This member ties the two side walls of a low towing AGV together at the nose and carries the thin shelf above it. Measured from the middle of the vehicle's front face, the walls' inner faces are at x ±177. The shelf's underside lies 153 mm above the floor and takes M6 screws at (±157, 32); its front flange and bend reach back to y 19. A front panel stands on the member at y 95, and a scanner bracket needs M4 threads at (±22, 146). Two devices hang through the shelf: a gauge at (-63, 52), 46 × 29 mm over its catches, and a beacon at (134, 72) with a 20 mm ring nut. If the vehicle pushes against a wall, up to 600 N comes back through the shelf. Indoor use, 300 a year.

The job is a flat tie with threads in it, so it is a laser-cut S235 plate welded between the walls. At 6 mm thick the M6 screws get a full diameter of thread and the M4 screws one and a half, with no nuts to reach. The threads are tapped after welding, so heat and spatter can't spoil them; their places are those of the laser-cut holes, which a tap follows.

It runs from y 21 to 160. The front edge stays 2 mm behind the shelf's bend, and the rear edge leaves 14 mm behind the scanner's threads. The 600 N acts in the plane of a plate 139 mm deep, where it hardly bends.

The gauge gets a 51 × 37 opening, 2.5 mm clear of its catches at each end. A 34 mm hole leaves 7 mm all round the beacon's nut for turning it.

The part in build123d (millimetres):

```python
"""Nose plate. x and y run from the middle of the vehicle's front face, z from the plate's underside, 147 mm above the floor."""

from build123d import *

WALL = 3
PLATE = 6
WIDTH = 360
HALF = WIDTH / 2
INNER = HALF - WALL
TAB_L = 40
SHELF_SCREWS = [(-157, 32), (157, 32)]
GAUGE_AT, GAUGE_CUT = (-63, 52), (45, 29)
BEACON_AT = (134, 72)
NOSE_PLATE_Y = (21, 160)
SCANNER_FEET = [(-22, 146), (22, 146)]


def area(x0, y0, x1, y1, radius=0, mode=Mode.ADD):
    """A rectangle between two corners."""
    with Locations(((x0 + x1) / 2, (y0 + y1) / 2)):
        if radius:
            RectangleRounded(abs(x1 - x0), abs(y1 - y0), radius, mode=mode)
        else:
            Rectangle(abs(x1 - x0), abs(y1 - y0), mode=mode)


def circles(points, d):
    with Locations(*points):
        Circle(d / 2, mode=Mode.SUBTRACT)


def cross_member(y0, y1, tabs=()):
    """A plate from wall to wall, with its tabs."""
    area(-INNER, y0, INNER, y1)
    for y in tabs:
        area(-HALF, y - TAB_L / 2, HALF, y + TAB_L / 2)


with BuildPart() as plate:
    with BuildSketch():
        cross_member(*NOSE_PLATE_Y)
        with Locations(GAUGE_AT):
            RectangleRounded(GAUGE_CUT[0] + 6, GAUGE_CUT[1] + 8, 3, mode=Mode.SUBTRACT)
        circles([BEACON_AT], 34)
        circles(SHELF_SCREWS, 6)
        circles(SCANNER_FEET, 4)
    extrude(amount=PLATE)

result = plate.part
```
